This piece hangs a light robot hand on its arm. It joins a level plate under the wrist to the arm's upright face. Take as datum the middle of the line where the plate's underside meets the plane of that face.
- Plate above: 76 mm wide, with two M4 screws at x ±30, 11 mm in from the face. Their lock nuts, 7 mm across flats, sit underneath and must turn freely.
- Arm: two M4 screws at x ±12, 13 mm below the plate.
- Load: 0.8 N m, tipping the hand toward or away from the arm.
- Needed: five a year, cheaply.

Two faces at a right angle with four holes are a length of stock angle, so nothing needs milling or bending. I saw 76 mm of 20 × 20 × 3 aluminium angle, to match the plate's width, drill it in a jig and deburr it.

The 20 mm legs leave 7 mm below the arm's screws for the leg to bear on. The nuts sit 11 mm from the corner; a 7 mm nut reaches 4 mm from its centre, so 4 mm stays free to the upright leg. All four holes are 4.5 mm, which gives the screws half a millimetre to line up.

Across the arm's holes 67 mm of the leg is left: 6 × 800 / (67 × 3²) = 8 MPa, far below what this alloy bears, even if the load gathers near the screws.

The model, in build123d:

```python
"""Bracket."""

import functools
from build123d import *

TAB_W = 76
TAB_Y1 = 42
ANGLE_LEG, ANGLE_T = 20, 3
BRACKET_SCREW_X, BRACKET_SCREW_Y = 30, 31
ARM_HOLE_X, ARM_HOLE_Z = 12, 13
M2, M3, M4 = 2, 3, 4
CLEARANCE = {M2: 2.2, M3: 3.4, M4: 4.5}
BRACKET_SCREWS = [(-BRACKET_SCREW_X, BRACKET_SCREW_Y), (BRACKET_SCREW_X, BRACKET_SCREW_Y)]


@functools.cache
def make_bracket():
    """Stock angle 20 x 20 x 3, its corner on the x axis; the arm holds the hanging leg."""
    with BuildPart() as part:
        with BuildSketch(Plane.YZ):
            Rectangle(ANGLE_LEG, ANGLE_T, align=Align.MAX)
            Rectangle(ANGLE_T, ANGLE_LEG, align=Align.MAX)
        extrude(amount=TAB_W / 2, both=True)
        with Locations(*[(x, y - TAB_Y1) for x, y in BRACKET_SCREWS]):
            Hole(CLEARANCE[M4] / 2)
        with Locations(*[Pos(side * ARM_HOLE_X, 0, -ARM_HOLE_Z) * Rot(-90, 0, 0) for side in (-1, 1)]):
            Hole(CLEARANCE[M4] / 2)
    return part.part


result = make_bracket()
```
